Underside closure for the control cabinet of a wire winding machine. It keeps wire ends on the bench away from live parts.

Positions are from the cabinet's middle, x along the front, y towards the door at the back.

- It rests on four frame rails, 30 mm wide with edges rounded to 4 mm, which leave 412 x 397 mm clear between them.
- Uprights, 30 mm square with corners rounded to 4 mm, stand in the four corners outside that clear space. Gaps beside them: 1 mm at most
- Two bars, 30 x 6 mm, stand on it at x = ±178, from y = -203.5 to -197.5. They carry the electrical mounting plate.
- An M5 earth stud points up at (150, 150), for the door's earth strap.
- Five self-adhesive cable mounts, 19 mm square, need a flat top.
- Load apart from the bars: cables and strap, under 20 N
- 50 a year

Since only cables load the open span, a flat sheet is enough. I choose 1.5 mm DC01, laser-cut with no bends; it weighs 2.2 kg and welds to the steel rails.

The sheet measures 442 x 427 mm, so each edge ends on the middle of a rail. That gives 15 mm to rest on, 11 of them flat, and leaves 15 mm of bare rail outside the edge for stitch welds from above.

Each corner has a notch of 15.5 x 15.5 mm for the upright. It leaves a gap of 0.5 mm along the upright's sides, enough to drop the sheet in and too narrow for a cut end of 2 mm wire. At the upright's rounded corner, though, a sharp notch would leave 2.4 mm where 1 mm is allowed, and a wire of just under 2 mm would fit through the sheet. So the notch's inner corner is rounded to a radius of 4.5 mm, which keeps the gap at 0.5 mm all round.

The mounting plate's bars need no stiffening below them. Only 1 of their 6 mm stands over the flat of the front rail, but their middle is just 2 mm beyond it: even 100 N on a bar would bend the 30 mm of sheet under it to only 18 N/mm2.

A 5 mm hole takes a clinch stud for the earth strap. It is pressed in before the floor is welded into the frame, while a press can still reach both sides.

The part in CadQuery (millimetres):

```python
"""Floor."""

import cadquery as cq

cabinet_l = 475
cabinet_w = 460
sheet_t, seam = 1.5, 0.5
tube, tube_r = 30, 4
frame_l, frame_w = cabinet_l - 2 * sheet_t, cabinet_w - 2 * sheet_t
bay_l = frame_l - 2 * tube
bay_w = frame_w - 2 * tube
floor_stud_at = (150, 150)

profile = (
    cq.Sketch()
    .rect(bay_l + tube, bay_w + tube)
    .rarray(bay_l + tube, bay_w + tube, 2, 2)
    .rect(tube + 2 * seam, tube + 2 * seam, mode="s")
    .reset()
    .vertices(cq.selectors.BoxSelector((-bay_l / 2, -bay_w / 2, -1), (bay_l / 2, bay_w / 2, 1)))  # the notches' inner corners
    .fillet(tube_r + seam)  # follows the uprights' rounded corners
    .reset()
    .push([floor_stud_at])
    .circle(5 / 2, mode="s")  # clinch stud
    .reset()
)

result = cq.Workplane("XY").placeSketch(profile).extrude(sheet_t)
```
